Along the top of a switchgear cabinet runs a visor of 2 mm steel sheet, 800 mm wide and open at the back. It needs an inner piece by which it can be fixed to the cabinet's front lintel, with nothing showing outside. Once the visor is in place, only the lintel's rear can be reached.

Heights are from the visor's underside. The lintel is a flat upright sheet, 2 mm thick, with three 7 mm holes 20 mm up: one in the middle and one 300 mm to each side. The visor's bottom flange is 2 mm thick and 791 mm long, and its rear edge touches the lintel. The cabinet's roof sheet crosses 43 mm up.

Somebody will hang on to the visor one day. Allow 150 N downward on its nose, 41 mm in front of the lintel. The visor is coated after assembly, for damp rooms. We make 300 cabinets a year.

A flat strip is enough: 788 x 36 mm, laser cut from 2 mm DC01, the same sort of sheet as the visor, to which it is welded. It stands upright on the bottom flange with its back against the lintel.

The strip has three 6 mm holes, 300 mm apart, for M6 studs that are pressed in before welding. Their heads sit flush and can't turn, so the nuts go on from behind the lintel without anyone holding the front.

The holes lie on the strip's middle line, 18 mm above the 2 mm flange, which brings them to the lintel's 20 mm. The top edge is then 38 mm up, 5 mm below the roof sheet. The length keeps both ends just inside those of the flange.

A pull of 150 N on the nose tips the visor about its lower edge. The studs hold it with 150 × 41 / 20 = 308 N, which is little even for a single M6. Strap and visor are powder coated together.

CAD program (CadQuery, mm):

```python
"""Header strap. Stands on the header's lower flange, and carries the studs that hold it to the lintel.
Drawn lying flat about its middle, which is 20 above the underside of the header (the visor); z points to the lintel."""

import cadquery as cq

WIDTH, HEIGHT = 800, 2200
T = 2  # sheet of body and doors; the inside bend radius is one thickness throughout
BEND = 2 * T
HEADER_H = 60
HEADER_STUD_Z = 2160
HEADER_STUDS = [(x, HEADER_STUD_Z) for x in (-300, 0, 300)]

strap = (
    cq.Workplane("XY")
    .rect(WIDTH - 3 * BEND, 2 * (HEADER_STUD_Z - HEIGHT + HEADER_H - T))
    .extrude(T)
    .faces(">Z")
    .workplane(origin=(0, 0, T))
    .pushPoints([(x, 0) for x, _ in HEADER_STUDS])
    .hole(6)
)

result = strap
```
